This shaft carries one wheel of a robot that is dropped from 1.5 m. Distances are from the middle of the outer bearing; the wheel is outboard.

- Outer needle bearing: 25 mm bore, 20 mm wide. Inner one: 18 mm bore, 16 mm wide, its middle 36.9 mm inboard. Neither has an inner ring.
- Shaft seal for 25 mm, from 10.3 to 14.3 mm outboard.
- Thrust washers, steel with a PTFE face, face each other at 11.7 and 27.2 mm inboard. Their bores are 26.25 and 18.25 mm, their outsides 44 and 32 mm. Shaft and gear run between them with 0.3 mm play.
- Gear: 26 mm bore, 8.5 mm wide, against the outer washer.
- Hub: 20 mm bore, 27 mm long, starting 43.8 mm outboard, with a 6 x 6 x 20 mm key. An M8 screw draws it on.
- Wheel load 3.5 kN, 60.8 mm outboard. A landing on the wheel's side pushes the shaft inboard with 15 kN. Torque up to 5.5 N m, speed up to 475 rpm.
- Keep it light. Ten a year.

Needles that run on the shaft itself need a hard, ground surface, and the landing needs a tough core. That means 16MnCr5, turned, case hardened and ground.

The diameters step down both ways from a 28 mm collar, so everything goes on from its own end. The collar runs on the inner washer and stops the gear, whose seat is 0.05 mm over its bore for a press fit. Collar and gear together are 15.2 mm long in the 15.5 mm between the washers. In a side landing the collar passes the 15 kN to the inner washer at less than 60 MPa; a steel washer with a PTFE face bears over 100.

Bending peaks at the outer bearing: 3.5 kN x 60.8 mm = 213 N m. A 13 mm hole, 81 mm deep from the inner end, saves about 85 g and costs only 7 percent of the section's strength there. The stress is 150 MPa.

The 18 mm journal can't be ground up to the collar in a sharp corner: the grinding wheel leaves a radius there, and the washer's bore has only 0.13 mm of room for it. So that corner has an undercut DIN 509 F0.6 x 0.2, which is 2 mm wide and stops short of the needles. The inner bearing's 5.8 kN, 9.8 mm from the collar, then gives 150 MPa in the 17.6 mm that are left.

The hub's seat is 0.02 mm under size, so the wheel slides on. It is 26 mm long, 1 mm shorter than the hub, so the screw pulls the hub against the shoulder and not against the shaft's end.

CAD program (FreeCAD, mm):

```python
"""Output shaft. z runs outboard from its inner end, 44.7 mm inboard of the outer bearing's middle.

Names that end in _X count from the robot's midplane, where that middle lies at 165.2.
"""

import math

import FreeCAD as App
import Part
from FreeCAD import Vector

PITCH = {2: 0.4, 2.5: 0.45, 3: 0.5, 4: 0.7, 5: 0.8, 6: 1, 8: 1.25}
TYRE_X = 226
RIM_T = 2
HUB_X = 209
HUB_PILOT_L = 12
HUB_L = TYRE_X - RIM_T - HUB_X
HUB_BORE = 20
HUB_KEY = (6, 20, 3.5, 2.8)
WHEEL_BEARING_BORE = 25
COVER_BEARING_BORE = 18
COVER_BEARING_L = 16
CUP_SUNK = 0.2
OUTER_WASHER = (26, 44, 1.5)
INNER_WASHER = (18, 32, 1.5)
COVER_X, HOUSING_X = 129, 144
OUTER_WASHER_Z = 11
COVER_FLOOR = 9
END_PLAY = 0.3
INNER_WASHER_X, OUTER_WASHER_X = COVER_X + COVER_FLOOR - INNER_WASHER[2], HOUSING_X + OUTER_WASHER_Z - OUTER_WASHER[2]
INNER_BEARING_X = INNER_WASHER_X - CUP_SUNK - COVER_BEARING_L
JOURNALS = [bore - 0.005 for bore in (COVER_BEARING_BORE, WHEEL_BEARING_BORE)]  # h6, hardened and ground for the needles
COLLAR_D, GEAR_BORE, GEAR_PRESS, SHAFT_HOLLOW = 28, 26, 0.05, (13, 81)
SHAFT_END_X, SHAFT_THREAD_L = HUB_X + HUB_L + HUB_PILOT_L - 1, 20
COLLAR_X, HUB_KEY_X = COVER_X + COVER_FLOOR + END_PLAY / 2, (HUB_X + SHAFT_END_X) / 2
OUTPUT_FACE = 8.5
OUTPUT_GEAR_X = OUTER_WASHER_X - END_PLAY / 2 - OUTPUT_FACE


def turned(*profile):
    """A revolve about z of a closed outline of (r, z)."""
    points = [Vector(r, 0, z) for r, z in profile]
    face = Part.Face(Part.makePolygon(points + points[:1]))
    return face.revolve(Vector(0, 0, 0), Vector(0, 0, 1), 360)


def blind_hole(d, depth, drill=None, drill_depth=None):
    """What a drill with a 118 degree point takes out below z = 0; a tapped hole has its thread over the pilot."""
    drill, drill_depth = drill or d, drill_depth or depth
    pilot = [(drill / 2, -depth), (drill / 2, -drill_depth)] if drill < d else []
    return turned((0, 1), (d / 2, 1), (d / 2, -depth), *pilot, (0, -drill_depth - 0.3 * drill))


def tap_depths(d, reach):
    """Thread and pilot depth for a screw that goes in by reach."""
    thread = round(reach + 1.6 * PITCH[d] + 0.05, 1)
    return thread, round(thread + 1.6 * PITCH[d] + 0.05, 1)


def tapped_hole(d, reach):
    thread, pilot = tap_depths(d, reach)
    return blind_hole(d, thread, round(d - PITCH[d], 2), pilot)


SLIP = 0.02  # off the shaft, under a hub that slides on
SHAFT_X = INNER_BEARING_X + CUP_SUNK
# DIN 509 F0.6 x 0.2, so that the inner journal can be ground up to the collar: radius, and outline (r, z) from where the two would meet
UNDERCUT_R, UNDERCUT = 0.6, [(0, -2), (-0.2, -1.25), (-0.2, 0.2), (1.2, 0)]


def shaft_profile():
    """(r, z) from the inner end."""
    z = lambda x: x - SHAFT_X
    (inner, journal), gear, seat = (d / 2 for d in JOURNALS), (GEAR_BORE + GEAR_PRESS) / 2, (HUB_BORE - SLIP) / 2
    return [(inner - 0.5, 0), (inner, 1), *[(inner + out, z(COLLAR_X) + along) for out, along in UNDERCUT],
            (COLLAR_D / 2, z(COLLAR_X)), (COLLAR_D / 2, z(OUTPUT_GEAR_X)), (gear, z(OUTPUT_GEAR_X)),
            (gear, z(OUTER_WASHER_X) - 0.5), (journal, z(OUTER_WASHER_X) + 1), (journal, z(HUB_X) - 2), (journal - 0.7, z(HUB_X)), (seat, z(HUB_X)),
            (seat, z(SHAFT_END_X) - 0.8), (seat - 0.8, z(SHAFT_END_X))]


length, (width, key_l, depth, _) = SHAFT_END_X - SHAFT_X, HUB_KEY

# The outline, with the undercut's inner corner (its sixth point) rounded
points = [Vector(r, 0, z) for r, z in [(0, 0), *shaft_profile(), (0, length)]]
before, corner, after = points[:5], points[5], points[6:]
u, v = (before[-1] - corner).normalize(), (after[0] - corner).normalize()
half = u.getAngle(v) / 2
start = corner + u * (UNDERCUT_R / math.tan(half))
end = corner + v * (UNDERCUT_R / math.tan(half))
middle = corner + (u + v).normalize() * (UNDERCUT_R / math.sin(half) - UNDERCUT_R)
outline = Part.makePolygon([end, *after, *before, start])
section = Part.Wire([*outline.Edges, Part.Arc(start, middle, end).toShape()])
shaft = Part.Face(section).revolve(Vector(0, 0, 0), Vector(0, 0, 1), 360)

# Keyway
x, y = HUB_BORE / 2 - depth, width / 2
key_z = HUB_KEY_X - SHAFT_X
low, high = key_z - key_l / 2, key_z + key_l / 2
slot = Part.Wire([
    Part.LineSegment(Vector(x, -y, low + y), Vector(x, -y, high - y)).toShape(),
    Part.Arc(Vector(x, -y, high - y), Vector(x, 0, high), Vector(x, y, high - y)).toShape(),
    Part.LineSegment(Vector(x, y, high - y), Vector(x, y, low + y)).toShape(),
    Part.Arc(Vector(x, y, low + y), Vector(x, 0, low), Vector(x, -y, low + y)).toShape(),
])
shaft = shaft.cut(Part.Face(slot).extrude(Vector(width, 0, 0)))

shaft = shaft.cut(tapped_hole(8, SHAFT_THREAD_L).translated(Vector(0, 0, length)))
shaft = shaft.cut(blind_hole(*SHAFT_HOLLOW).rotated(Vector(0, 0, 0), Vector(1, 0, 0), 180))

result = shaft
Part.show(result)
```
